We need the upper half of the clamp that holds a rotor arm in the body of a cargo hexacopter. Heights count from the arm's axis, and y runs across the arm.

- The arm is a square extrusion, 40 ±0.3 mm, with 4 mm corner radii.
- A flat plate lies above, its underside at 24 mm.
- The lower half of the clamp ends 0.2 mm below the axis and has M4 threads at y = ±25 mm.
- M4 screws come down through the plate at y = ±25 mm, into the lower half, and at y = ±14 mm, into the arm's top.
- A 3 mm dowel at y = 0 locates plate, clamp and arm, and must stay in your part.

At the arm's design load each clamp passes 1.8 kN along the arm from the arm's top to the plate. It works outdoors. We build 1,440 a year.

The part has to fit an arm that varies by 0.3 mm either way and still hold it tight. So the seat is 40.4 mm wide, which takes the widest arm, and the grip comes from above. The cap stops 0.2 mm short of the axis, so the two halves can close by 0.4 mm on a thin arm.

The seat's floor is 4 mm thick and fills the space between arm and plate. The inner screws therefore squeeze solid metal, and the 1.8 kN passes without bending anything. All four screw holes are 4.5 mm, since the threads are in the neighbours. The dowel's hole is 2.98 mm, a press fit.

I mill it from 6061-T6 flat bar, 60 mm wide and 14 mm along the arm. That leaves about 2.5 mm of wall on each side of the outer screws. A 1 mm chamfer at the mouth leads the cap over the arm. Holes are drilled in a jig. The dowel's hole is drilled undersize and reamed to 2.98 mm, since a drill alone cuts too wide for a press fit. The part is anodised against the weather.

CAD program (CadQuery, mm):

```python
"""Root cap, drawn upside down: the arm's axis is the x axis, the face toward the plate lies at z = -24, and the seat opens upward."""

import cadquery as cq

SIDES = (1, -1)
CLEAR = {2.2: 2.4, 2.5: 2.7, 3: 3.4, 4: 4.5, 5: 5.5, 6: 6.4}  # clearance hole by screw
DECK = 24
CLAMP_W = 60
CLAMP_T = 14
CLAMP_GAP = 0.4
CLAMP_SCREW_Y = 25
CLAMP_R = 3.5
ROOT_SCREW_Y = 14  # eight screws in the corners of each arm's root pass its bending moment to the plates, as a pull and a push of 3.5 kN
ROOT_SEAT, ROOT_LEAD_IN = 40.4, 1  # takes the arm's square as extruded, 40 +-0.3
DOWEL_D = 3
ARM_D = 40

screw_hole = CLEAR[4]

seat = (
    cq.Workplane("YZ")
    .rect(ROOT_SEAT, ARM_D)
    .extrude(CLAMP_T, both=True)
    .edges("|X")
    .fillet(CLAMP_R)
)

clamp = (
    cq.Workplane("XY", origin=(0, 0, -DECK))
    .box(CLAMP_T, CLAMP_W, DECK - CLAMP_GAP / 2, centered=(True, True, False))
    .cut(seat)
)
clamp = (
    clamp.faces(">Z")
    .edges("|X")
    .filter(lambda e: abs(e.Center().y) < CLAMP_W / 2 - 1)
    .chamfer(ROOT_LEAD_IN)
)
clamp = (
    clamp.faces("<Z")
    .workplane(origin=(0, 0, 0))
    .pushPoints([(0, s * CLAMP_SCREW_Y) for s in SIDES])
    .hole(screw_hole)
    .pushPoints([(0, s * ROOT_SCREW_Y) for s in SIDES])
    .hole(CLEAR[4])
    .pushPoints([(0, 0)])
    .hole(DOWEL_D - 0.02)
)

result = clamp
```
